Two brass tube connectors on the front of a boat's hydraulic unit must not unscrew as the hull vibrates and slams, so one piece has to lock both. Their hexagons, 14 mm across flats, sit 12 mm either side of an M4 threaded hole and stand 3.5 mm above a flat plastic faceplate; each is tightened on an O-ring and may end up at any angle, on a thread of 0.907 mm pitch. The faceplate's rim limits the room to a radius of 29.4 mm about a point 14 mm below the M4 hole, the tube nuts begin 8.5 mm above the plate, spray reaches the front, and 5,000 units are built a year.

Neither hexagon stops at a known angle, so a plain six-sided hole would seldom fit. Each hole here has twelve points and accepts a hexagon every 30°. A connector is turned by 15° at most to the nearest notch, which moves it 0.907 × 15 / 360 = 0.04 mm, and its O-ring absorbs that.

The holes are 14.5 mm across flats at the back, 0.25 mm clear on each side. The hexagon's corners reach 8.1 mm from its centre and the notches' inner points lie at 7.5 mm, so it can't slip round.

One hole between the two takes an M4 screw. Each connector is then held by the screw and by its neighbour.

The outline is a slot shape, 45 × 21 mm, which leaves about 2 mm outside the notches and 0.5 mm to the faceplate's rim. At 4 mm thick it covers the full 3.5 mm of hexagon.

PA6-GF30 doesn't rust in the spray. All holes run along the draw, so the mould needs no moving cores.

The part in build123d (millimetres):

```python
"""Hex retainer."""

from build123d import *

DRAFT = 1
M4_CLEAR = 4.5
PORTS = [(-12, 14), (12, 14)]
FITTING_AF = 14
RETAINER_R, RETAINER_T = 10.5, 4

with BuildPart() as retainer:
    with BuildSketch():
        SlotCenterToCenter(PORTS[1][0] - PORTS[0][0], 2 * RETAINER_R)
    extrude(amount=RETAINER_T, taper=DRAFT)
    with BuildSketch():
        with Locations(*[(x, 0) for x, y in PORTS]):
            for turn in (0, 30):
                RegularPolygon(FITTING_AF / 2 + 0.25, 6, major_radius=False, rotation=turn)
        Circle(M4_CLEAR / 2 + 0.1)
    extrude(amount=RETAINER_T, taper=DRAFT, mode=Mode.SUBTRACT)

result = retainer.part
```
